Two steel fittings are screwed to the back of a small camera board. A spacer must keep them off its tracks, both at the same distance. 3,000 a year.

Positions in mm from midway between the lower two screws, seen from the front, x right and y up:

- M3 × 5 screws at (±3.5, 0) and (−14.4, 7.7) pass through the 1.6 mm board and the spacer into 1.5 mm of tapped steel. The thread must be filled.
- Board edge: a tab, x = ±8.5, from y = −3.3 to 1.3; it flares to ±10.5 at y = 3.3, and the board is ±18.7 wide above that. The spacer may not show past it.
- Steel faces: x = ±7.6, y = ±3.2; and x = −17.7 to −12.1, y = 5.0 to 10.4.
- Cable plugs lie 0.8 mm behind the board, with their lower edge at y = 10.05. They slide off as far as x = −9.0.

The screw length sets the thickness. 5 mm less 1.6 of board and 1.5 of steel leaves 1.9, so a 1.6 mm sheet fills the thread with 0.3 mm to spare. Acetal insulates, and the laser cuts the outline and the three Ø3.2 holes in one pass.

A single piece serves both fittings, because one sheet then gives both the same distance and there is no loose washer to drop. The lower part follows the board's tab and its flares. From there an arm runs out to the third screw and covers the whole face of the second fitting, up to y = 10.9.

The plugs lie closer to the board than the spacer is thick, so it has to stay below them. Its upper edge stops at y = 9.35, which is 0.7 mm clear, and steps up only beyond x = −9.6, where a plug no longer reaches as it comes off.

CAD program (build123d, mm):

```python
"""Hinge bar. Keeps the two steel fittings off the board's back."""

from build123d import *

PLUG_W = 7.9
THIN = 1.6
ANGLE_W = 6.4
M3_CLEAR = 3.2
ANCHOR_HOLE = 4.8
TAB_W, TAB_H, TAB_FLARE = 17, 6.6, 2
TAB_HOLE_X, ANCHOR_X, ROCKER_R = 3.5, -14.4, 7.7
BOARD_HOLES = [(TAB_HOLE_X, 0), (-TAB_HOLE_X, 0), (ANCHOR_X, ROCKER_R)]
SERVO_HEADER_AT = (10.8, 14)

low, high, far = -TAB_H / 2, ROCKER_R + ANGLE_W / 2, ANCHOR_X - TAB_H / 2
under_plugs = SERVO_HEADER_AT[1] - PLUG_W / 2 - 0.7
with BuildPart() as bar:
    with BuildSketch() as outline:
        Polygon((-TAB_W / 2, low), (TAB_W / 2, low), (TAB_W / 2, -low - TAB_FLARE), (TAB_W / 2 + TAB_FLARE, -low),
                (TAB_W / 2 + TAB_FLARE, -low + TAB_FLARE / 2), (0, -low + TAB_FLARE / 2),
                (-TAB_HOLE_X, under_plugs), (ANCHOR_X + ANCHOR_HOLE, under_plugs), (ANCHOR_X + TAB_H / 2, high),  # arm to the third screw
                (far, high), (far, -low + TAB_FLARE / 2),
                (-TAB_W / 2 - 1.5 * TAB_FLARE, -low + TAB_FLARE / 2), (-TAB_W / 2, -low - TAB_FLARE), align=None)
        with Locations(*BOARD_HOLES):
            Circle(M3_CLEAR / 2, mode=Mode.SUBTRACT)
    extrude(amount=THIN)

result = bar.part
```
